Our DN50 gas flowmeter senses flow at one spot, 211 mm behind its inlet gasket face. After an elbow and ten diameters of pipe the gas still swirls. Design the piece that breaks the swirl and evens out the profile.

It sits in the inlet flange, in a socket 57.4 mm across whose floor lies 10 mm behind the gasket face. The bore ahead of it is 51 mm. The tube behind, 57 mm outside and 51 mm inside, ends at 14.2 mm; some gap must stay there, because welding draws the tube in. Flange and tube are 304.

At full flow, 20 °C air in a line at 2 bar gauge has 1.08 kPa of dynamic pressure, and the loss may be 0.1 bar. For strength allow 0.4 bar across the piece, or 82 N on the bore, for hot gas near atmospheric pressure. Gas is dry, -30 to 200 °C. Volume: 3,000 a year.

With only 4.2 mm of length there is no room for vanes, so a perforated plate does the work. It is laser cut from 304 sheet, 2.66 mm thick, and welds to the flange.

It has 43 holes of 5 mm: one in the middle, then rings of 8, 14 and 20. That opens 844 of the bore's 2,043 mm², or 41%. I estimate a loss coefficient near 7.5, so 7.5 x 1.08 = 8.1 kPa, to be tested. Holes of 4.6 mm would leave 35% open, with a coefficient near 12 and 0.13 bar lost.

The narrowest webs are 1.1 mm, under half the thickness, which is demanding for the laser. At 0.4 bar they see about 1.24 x 0.04 x (25.5 / 2.66)² / 0.18 = 25 MPa.

The disc is 57 mm across, so it laps the socket's floor by 3 mm all round. Should its weld let go, the tube's end 1.5 mm behind catches it.

CAD program (OpenSCAD, mm):

```openscad
// Conditioner.

$fn = 96;

tube_d = 57;
conditioner_t = 2.66;
conditioner_hole = 5;
conditioner_rings = [[8, 8, 5], [14.2, 14, 18], [20.5, 20, 8]];  // radius, holes, first angle

module circle_of(radius, count, first = 0) {
    for (k = [0 : count - 1])
        rotate(first + 360 * k / count)
            translate([radius, 0])
                children();
}

linear_extrude(height = conditioner_t)
    difference() {
        circle(d = tube_d, $fn = 192);
        circle(d = conditioner_hole);
        for (ring = conditioner_rings)
            circle_of(ring[0], ring[1], ring[2])
                circle(d = conditioner_hole);
    }
```
